Motor drives near a proximity switch must not disturb its oscillator, so a grounded screen has to surround the circuit board from about 1 to 16 mm behind the board's front edge, without forming a closed loop round the nearby 440 kHz coil. The board is 8 mm wide and 1.6 mm thick, centred on the sensor's axis, and a closed sleeve of 8.6 mm bore, made of 0.075 mm polyester film, surrounds the screen inside a barrel of 9 mm bore. On one board face a ground pad lies at the long edge, 13.3 to 16.3 mm behind the front edge and reaching 1.2 mm inwards; on the same face and side a resistor, 7 mm behind the front edge and 2.9 mm off the centre line, is trimmed by laser with the screen in place. Yearly need: 200,000.

Copper strip 0.05 mm thick screens electric fields, solders directly and takes almost no room. It is blanked flat and closed round a mandrel.

The inside radius is 4.25 mm. The board's corners reach √(4² + 0.8²) = 4.08 mm, so they clear by 0.17 mm, and the outside of the round wall just fills the 8.6 mm sleeve. The length is 15.5 mm.

The wrap covers 300°. The 60° gap breaks the loop, and it lies over the resistor, so the laser can reach it.

At one edge of the gap a tab 3 mm long folds round the board's edge and lies on the ground pad, overlapping the board by 1.2 mm. A 0.55 mm flat separates the tab's 0.25 mm bend from the round wall. The outside of this bend reaches √(4² + 0.55²) + 0.3 = 4.34 mm from the axis, 0.04 mm beyond the sleeve's bore. The film bulges there and flattens over the gap, where the straight way across is 0.1 mm shorter than the bore's arc, so it need not stretch. Its outside, at 4.41 mm, still clears the barrel's 4.5 mm radius.

The part in build123d (millimetres):

```python
"""Shield foil. z = 0 is its rear end, 16.3 mm behind the board's front edge; +z points to the front."""

from build123d import *

BOARD_T = 1.6
SHIELD_L = 15.5
SHIELD_R = 4.25
SHIELD_T = 0.05
SHIELD_WRAP = 300
SHIELD_FLAT, TAB_L, TAB_TIP, TAB_BEND_R = 0.2, 3, 2.8, 0.25

inner, outer, pad = SHIELD_R, SHIELD_R + SHIELD_T, -BOARD_T / 2
with BuildPart() as shield:
    with BuildSketch(Plane.XZ) as edge, Locations((inner, 0)):
        Rectangle(SHIELD_T, SHIELD_L, align=Align.MIN)
    revolve(axis=Axis.Z, revolution_arc=SHIELD_WRAP)
    extrude(edge.sketch, amount=SHIELD_FLAT)
    with BuildSketch() as tab:  # folds over the board's edge onto the ground pad
        Polygon((outer, 0), (inner, 0), (inner, pad), (TAB_TIP, pad), (TAB_TIP, pad - SHIELD_T), (outer, pad - SHIELD_T),
                align=None)
        fillet(tab.vertices().sort_by_distance((inner, pad))[0], TAB_BEND_R)
        fillet(tab.vertices().sort_by_distance((outer, pad - SHIELD_T))[0], TAB_BEND_R + SHIELD_T)
    extrude(amount=TAB_L)

result = shield.part
```
